Carries the front roller of a bed robot and lets it follow every turn.
- Datum: the swivel axis, z = 0 at the lower end of the robot's bush, which the piece bears against.
- A 3 mm steel stem with a head of 5 × 1 mm, and a knurl rolled where it sits in this piece, comes up from below and turns in the bush, which is 12.9 mm long. The stem must be fast in this piece.
- Roller 14 mm in diameter and 9.2 mm wide, on a knurled pin of 2 × 14 mm; its axle lies at z = −12.6 mm and the ground at z = −19.6 mm.
- Everything swings inside a round recess of 30 mm, roofed at z = 0.
- Load 5 N upward at the roller, with side forces in turns. Friction in the bush may reach 0.45.
- Lint and hair; no lubrication.
- 50,000 a year.

Trail decides whether the roller follows. A side force F at the ground loads the bush's ends with 2.5 F and 1.5 F, so friction resists with 4 F × 1.5 mm × 0.45 = 2.7 F mm. I set the axle 6 mm behind the swivel axis, which gives more than twice that.

Acetal turns dry against the bush. The thrust face is only 5 mm across, on a short hub, which keeps its friction radius small. A plate 26 mm in diameter and 1.9 mm thick carries two cheeks 9.6 mm apart at their roots, so the roller has 0.2 to 0.3 mm at each side. The plate's disc shape also fills most of the recess against hair.

The stem's bore is 0.08 mm under the stem's plain diameter, and holds it by the press and the knurl. The piece is moulded with its parting at the plate, and two side pins form the holes for the roller's pin.

The part in FreeCAD (millimetres):

```python
"""Caster fork. About the swivel axis, on the plate's underside; the brief's z = 0 is the thrust face, 4 mm higher.

AXLE_Z, ROLLER_Z, FORK_Z and RECESS_TOP are heights from the robot's seam, 3.6 mm below the bush's lower end.
AXLE_Z and WHEEL_D belong to the robot's drive wheels.
"""

import math

import FreeCAD as App
import Part
from FreeCAD import Vector

DRAFT = 0.6
AXLE_Z = -1
WHEEL_D = 30
TRAIL = 6
ROLLER_D = 14
PIN_D = 2
ROLLER_Z = AXLE_Z - WHEEL_D / 2 + ROLLER_D / 2
FORK_D, FORK_Z, FORK_T, FORK_GAP, FORK_HUB_D, THRUST_D = 26, -0.4, 1.9, 9.6, 6.4, 5
RECESS_TOP = 3.6
STEM_D = 3
SIDES = (1, -1)


def prism(length, width, z0, z1, draft=DRAFT):
    """A rib about the z axis: these sizes at z0, narrowing toward z1."""
    inset = abs(z1 - z0) * math.tan(math.radians(draft))
    wires = []
    for z, d in ((z0, 0), (z1, inset)):
        x, y = length / 2 - d, width / 2 - d
        wires.append(Part.makePolygon([Vector(-x, -y, z), Vector(x, -y, z), Vector(x, y, z), Vector(-x, y, z), Vector(-x, -y, z)]))
    return Part.makeLoft(wires, True, True)


def peg(diameter, z0, z1, draft=DRAFT):
    height = z1 - z0
    return Part.makeCone(diameter / 2, diameter / 2 - height * math.tan(math.radians(draft)), height, Vector(0, 0, z0))


drop, eye, shoulder = ROLLER_Z - FORK_Z, PIN_D / 2 + 2, RECESS_TOP - FORK_Z - (FORK_HUB_D - THRUST_D) / 2

points = [
    Vector(-FORK_D, TRAIL - 3 * eye, 0.1),
    Vector(-FORK_D, TRAIL - eye * 0.82, drop - eye * 0.5),
    Vector(-FORK_D, TRAIL + eye * 0.98, drop - eye * 0.1),
    Vector(-FORK_D, TRAIL + 1.4 * eye, 0.1),
]
web = Part.Face(Part.makePolygon(points + points[:1])).extrude(Vector(2 * FORK_D, 0, 0))
web = web.fuse(Part.makeCylinder(eye, 2 * FORK_D, Vector(-FORK_D, TRAIL, drop), Vector(1, 0, 0))).removeSplitter()

blade = prism(FORK_T + 0.2, FORK_D, 0.1, drop - eye - 1)
arms = [web.common(blade.translated(Vector(s * (FORK_GAP + FORK_T + 0.2) / 2, 0, 0))) for s in SIDES]

fork = Part.makeCylinder(FORK_D / 2, FORK_T)
fork = fork.multiFuse(arms + [
    peg(FORK_HUB_D, FORK_T, shoulder),
    peg(FORK_HUB_D - 0.1, shoulder, RECESS_TOP - FORK_Z, 45),  # a small thrust face turns easily
]).removeSplitter()
fork = fork.cut(Part.makeCylinder((STEM_D - 0.08) / 2, FORK_D, Vector(0, 0, -FORK_D / 2)))
fork = fork.cut(peg(STEM_D + 0.6, 0, 0.4, 45))
fork = fork.cut(Part.makeCylinder(PIN_D / 2, FORK_D, Vector(-FORK_D / 2, TRAIL, drop), Vector(1, 0, 0)))

result = fork.removeSplitter()
Part.show(result)
```
